- Job: holds the two pan bearings of a hanging camera head on top of a frame tube.
- Datum: the tube's top face and the pan axis; heights go up.
- Tube: 40 mm square, 2 mm wall, with a 34 mm hole on the axis. Four M5 screws come up through it on 68 x 24 mm and reach 10 mm above the face.
- Bearings: two angular contact, 25 x 42 x 9 mm, from 2 to 11 mm and from 21 to 30 mm, with a loose spacer between their outer rings.
- Shaft: 29 mm across below the bearings, turning.
- Cap: a flat plate pressing on the upper outer ring at 30 mm, with four M3 screws on a 50 mm circle.
- Loads: 130 N hanging weight and 22 N m of overturning.
- Spray from below. Ten a year.

Both bearings share one straight bore, cut in a single pass, so they cannot be out of line. It is 41.98 mm for a light press, and ends on a shoulder 2 mm above the tube. The hanging weight therefore goes down through the rings and shoulder into the tube, and the cap's small screws do not carry it.

The body stops at 29.6 mm, 0.4 mm short of the bearing stack, so that the cap clamps the rings and not the housing.

An 84 mm flange, 10 mm thick, takes the four M5 threads and spans the hole in the tube. A short 33.9 mm spigot drops into that hole and centres it. The spigot's 29.6 mm bore leaves a 0.3 mm gap round the shaft, which keeps out spray without rubbing.

The 58 mm body gives 8 mm of wall for the M3 threads. The whole form is turned from 6061-T6; only the holes need the mill.

The part in CadQuery (millimetres):

```python
"""Pan housing."""

import cadquery as cq

PITCH = {3: 0.5, 4: 0.7, 5: 0.8, 6: 1, 10: 1.5}
LEAD_IN, TIGHT = 0.5, 0.02  # chamfer at a seat's mouth; interference of a pressed ring or dowel
WALL = 2
PAN_BOLTS = (68, 24)
PAN_BEARING, PAN_BEARING_AT = (25, 31, 42, 9), (2, 21)  # 7905 angular contact, back to back
PAN_STACK = PAN_BEARING_AT[1] + PAN_BEARING[3]
PAN_HOLE, PAN_SHOULDER = 34, 37
HOUSING_D, PAN_FLANGE, HOUSING_FLANGE_T, HOUSING_PCD = 58, 84, 10, 50


def tapped(body, size, depth):
    """Blind threads, drilled three pitches deeper."""
    return body.cboreHole(size - PITCH[size], size, depth, depth + 3 * PITCH[size])


def turned(profile):
    """Revolves (diameter, z) corners about Z."""
    return (
        cq.Workplane("XZ")
        .polyline([(d / 2, z) for d, z in profile])
        .close()
        .revolve(360, (0, 0), (0, 1))
    )


HOUSING_TOP = PAN_STACK - 0.4  # the cap bears on the outer ring
HOUSING_FOOT = [(PAN_HOLE - 1, -WALL), (PAN_HOLE - 0.1, LEAD_IN - WALL), (PAN_HOLE - 0.1, 0), (PAN_FLANGE, 0)]
HOUSING_OUTSIDE = [(PAN_FLANGE, HOUSING_FLANGE_T), (HOUSING_D, HOUSING_FLANGE_T), (HOUSING_D, HOUSING_TOP)]
HOUSING_INSIDE = [(PAN_BEARING[2] + 1, HOUSING_TOP), (PAN_BEARING[2] - TIGHT, HOUSING_TOP - LEAD_IN), (PAN_BEARING[2] - TIGHT, PAN_BEARING_AT[0]),
                  (PAN_SHOULDER, PAN_BEARING_AT[0]), (PAN_SHOULDER, 1.5), (29.6, 1.5), (29.6, -WALL)]  # ends in a gap seal round the shaft

housing = turned(HOUSING_FOOT + HOUSING_OUTSIDE + HOUSING_INSIDE)
housing = (
    housing.copyWorkplane(cq.Workplane("XY", origin=(0, 0, HOUSING_FLANGE_T)))
    .rarray(*PAN_BOLTS, 2, 2)
    .hole(5, HOUSING_FLANGE_T)
)
housing = tapped(
    housing.copyWorkplane(cq.Workplane("XY", origin=(0, 0, HOUSING_TOP)))
    .polarArray(HOUSING_PCD / 2, 45, 360, 4),
    3,
    7,
)

result = housing
```
